The right wing of an unmanned aeroplane is open at its outer end, and this part closes it. Sizes in mm, y forward from a line 40 ahead of the aileron's hinge, z from the flat underside.

- The wing ends in a section 166 long (y = 76 to −90) and 23 high, with skins 0.8 thick.
- Spars stop 8 short of the end. The rear spar's rear face is at y = −23.
- Behind the hinge line the aileron moves ±20° and ends 1.5 short of the wing's end face.
- At most 20 may be added to the span on this side.
- It meets the ground first if a wing drops on landing with the aileron level or raised. Lowered 20°, the aileron's rear corner hangs 17 below the underside. Rain must stay out.
- 60 a year, handed.

The cap must join a wing section on one side and round off to nothing sharp on the other. At 60 a year and in two hands, a mould would hardly be used, so it is sintered in PA12. That nylon is tough enough for a scrape on the ground, and it takes paint.

Outside, the section carries on for 14 mm while it shrinks to about 45% of its height, and its underside rises a little, so a dropped wing slides rather than digs in. That holds with the aileron level or raised: once it is a few degrees down, as it will be to lift a falling wing, its rear corner can touch first and the cap can't shield it, so look over the aileron and its hinge after such a landing.

Inside, a plug reaches 8 mm under the skins, with 0.1 mm for glue. It locates the cap, closes the seam and supports the thin skin edges. It ends at the rear spar, so behind that the cap shows the aileron only a flat face.

A pocket of 70 × 11 mm, 13 mm deep, runs through the plug into the cap. It saves weight where the section is thickest and leaves about 2 mm of wall below it.

The part in CadQuery (millimetres):

```python
"""Right tip cap."""

import math
import cadquery as cq

BOND = 0.1  # epoxy line
PLY_3 = 3
SKIN = 0.8
HALF_SPAN, JOINT_X, TIP_CAP_X = 1650, 356, 1636
ROOT_LE, ROOT_TE, TIP_LE, TIP_TE = 195, -110, 75, -90
NOSE_RISE, CAMBER, CHIN = 0.04, 0.275, 0.2  # of the chord
EDGE = 2 * SKIN + BOND  # trailing edge
REAR_SPAR_Y = -21.5
PLUG = 8  # how far the cap reaches under the skins
INSIDE = SKIN + BOND


def steps(a, b, n=12):
    return [a + (b - a) * k / n for k in range(n + 1)]


def solve(f, value, low, high):
    """Where the steadily rising or falling f reaches value."""
    rising = f(high) > f(low)
    for _ in range(40):
        mid = (low + high) / 2
        low, high = (mid, high) if (f(mid) < value) == rising else (low, mid)
    return low


def section(x, z, top, floor, chin):
    """A closed wing section in y and z: over the top, down to the floor and forward to the chin."""
    return (
        cq.Workplane("YZ", origin=(x, 0, z))
        .spline(top, parameters=steps(0, 1, len(top) - 1))
        .lineTo(top[-1].x, floor)
        .lineTo(chin[-1].x, chin[-1].y)
        .spline(chin[::-1], parameters=steps(0, 1, len(chin) - 1))
        .close()
    )


def inward(curve, s, depth):
    """The point that lies depth to the left of the curve."""
    way = (curve(s + 1e-4) - curve(s - 1e-4)).normalized()
    return curve(s) + cq.Vector(-way.y, way.x) * depth


def trace(curve, depth=0.0, start=0.0, end=1.0):
    return [inward(curve, s, depth) for s in steps(start, end, 16)]


def station(curve, y, depth):
    return solve(lambda s: inward(curve, s, depth).x, y, 0, 1.05)


def chord_y(x, fraction):
    """y at that fraction of the outer panel's chord."""
    out = (x - JOINT_X) / (HALF_SPAN - JOINT_X)
    front, back = ROOT_LE + (TIP_LE - ROOT_LE) * out, ROOT_TE + (TIP_TE - ROOT_TE) * out
    return front + (back - front) * fraction


def wing_top(x=JOINT_X):
    chord = chord_y(x, 0) - chord_y(x, 1)
    return lambda s: cq.Vector(chord_y(x, s * s), chord * (1 - s * s) * (NOSE_RISE + CAMBER * s) + EDGE * s * s)


def wing_chin(x=JOINT_X):
    chord = chord_y(x, 0) - chord_y(x, 1)
    return lambda s: cq.Vector(chord_y(x, CHIN * s * s), chord * NOSE_RISE * (1 - s) ** 2)


def make_right_tip_cap():
    reach = HALF_SPAN - TIP_CAP_X
    wing_over, wing_under = wing_top(TIP_CAP_X), wing_chin(TIP_CAP_X)

    def slice_at(angle):
        shrink = 1 - math.cos(math.radians(angle))
        back = chord_y(TIP_CAP_X, 1)

        def pinch_y(y):
            return back + 4 * shrink + (y - back) * (1 - 0.16 * shrink)

        def pinch_z(z):
            return z * (1 - 0.8 * shrink) + 1.3 * shrink * min(z / EDGE, 1)

        top = [cq.Vector(pinch_y(p.x), pinch_z(p.y)) for p in trace(wing_over)]
        under = trace(wing_under)
        chin = [cq.Vector(pinch_y(p.x), top[0].y * p.y / under[0].y) for p in under]
        x = reach * math.sin(math.radians(angle)) / math.sin(math.radians(75))
        return section(x, 3 * shrink, top, 0, chin).val()

    cap = cq.Workplane(obj=cq.Solid.makeLoft([slice_at(angle) for angle in steps(0, 75, 5)]))

    # The plug fills the inside of the wing from its nose back to the rear spar
    rear = REAR_SPAR_Y - PLY_3 / 2
    lining = trace(wing_over, INSIDE, 0, station(wing_over, rear, INSIDE))
    plug = section(-PLUG, 0, lining, INSIDE, trace(wing_under, -INSIDE)).extrude(PLUG)

    pocket = (
        cq.Workplane("YZ", origin=(-PLUG, 0, 0))
        .center(21, 8.5)
        .rect(70, 11)
        .extrude(PLUG + 5)
        .edges("|X")
        .fillet(4)
    )
    return cap.union(plug).cut(pocket)


result = make_right_tip_cap()
```
